This piece hangs a single-sided wheel under the steering gear of a delivery robot. Datum: the floor under the steering axis, x outboard, z up, in mm.

- Tyre: 180 × 60, centred on the axis; keep 5 clear of it. The hub reaches in to x −34.
- Steering gear above: flat face at z 193, four M6 threads on a 54 circle at 45°. A 38 collar stands below it, down to z 188, with a 10 wide slot in its inboard side for the cable.
- A fixed guard lies over the piece at z 194.2.
- Axle holder: its face is at x −46, with M6 screws coming from inboard at y ±17, z 107 and 119. The 20 axle passes at z 90.
- A 6 mm cable climbs the inboard side and enters the gear's hollow spindle. It needs places for a clip and a cover.
- Loads: 1,000 N upward at the wheel, or 330 N upward with 260 N sideways at the floor.
- Quantity: 200 a year.

One bend joins the two faces that matter, so a 6 mm S355 blank is laser cut, bent once and tapped. The top's two inboard screw holes end 3.6 mm from the bend, which would pull them oval, so these two are drilled after bending. A welded bracket would need a jig and could pull out of square.

The leg's inner face stands at x −40, 10 mm from the tyre and 6 mm from the hub. The top's underside is at z 187, 7 mm over the tread. The leg ends at z 101, just above the axle. A 38.4 mm hole centres the piece on the collar.

The cable runs through a 10 mm slot that starts in the leg at z 165 and follows the bend to the centre hole. That leaves 60 of the 70 mm width, and 47 mm across the inboard screw holes. There the sideways case is the worst: about 56 N m on 47 × 6²/6 = 282 mm³, or 200 MPa, against a yield of 355. Small threaded holes take the cable's clip and cover, and powder coat keeps off the wet.

The model, in CadQuery:

```python
"""Fork."""

import cadquery as cq

FORK_Z, FORK_T, FORK_R, FORK_W, FORK_LEG, FORK_FOOT, FORK_PCD = 187, 6, 14, 70, -40, 101, 54
GEAR_Z = FORK_Z + FORK_T
CLIP_Y = 11
CLIP_Z = 163

BLOCK_HOLES = [(-17, 107), (-17, 119), (17, 107), (17, 119)]
LID_HOLES = [(0, 28), (0, -28)]

# the wheel cable's way
cable_way = cq.Workplane("XY", origin=(FORK_LEG - FORK_T, 0, FORK_Z - 22)).box(
    FORK_T - FORK_LEG, 10, GEAR_Z - FORK_Z + 22, centered=(False, True, False)
)

part = (
    cq.Workplane("XZ")
    .moveTo(FORK_LEG, FORK_FOOT)
    .lineTo(FORK_LEG, FORK_Z - FORK_R)
    .tangentArcPoint((FORK_LEG + FORK_R, FORK_Z), relative=False)
    .lineTo(FORK_W / 2, FORK_Z)
    .lineTo(FORK_W / 2, GEAR_Z)
    .lineTo(FORK_LEG + FORK_R, GEAR_Z)
    .tangentArcPoint((FORK_LEG - FORK_T, FORK_Z - FORK_R), relative=False)
    .lineTo(FORK_LEG - FORK_T, FORK_FOOT)
    .close()
    .extrude(FORK_W / 2, both=True)
    .edges("|Z and >X")
    .fillet(FORK_W / 2 - 1)
    .edges("|X and <Z")
    .fillet(6)
    .cut(cable_way)
)

# holes in the top plate
part = (
    part.copyWorkplane(cq.Workplane("XY", origin=(0, 0, FORK_Z)))
    .pushPoints([(0, 0)])
    .circle(38.4 / 2)
    .cutBlind(FORK_T)
    .polarArray(FORK_PCD / 2, 45, 360, 4)
    .circle(6.6 / 2)
    .cutBlind(FORK_T)
    .pushPoints(LID_HOLES)
    .circle(4 / 2)
    .cutBlind(FORK_T)
)

# holes in the leg
part = (
    part.copyWorkplane(cq.Workplane("YZ", origin=(FORK_LEG - FORK_T, 0, 0)))
    .pushPoints(BLOCK_HOLES)
    .circle(6 / 2)
    .cutBlind(FORK_T)
    .pushPoints([(CLIP_Y, CLIP_Z)])
    .circle(4 / 2)
    .cutBlind(FORK_T)
)

result = part
```
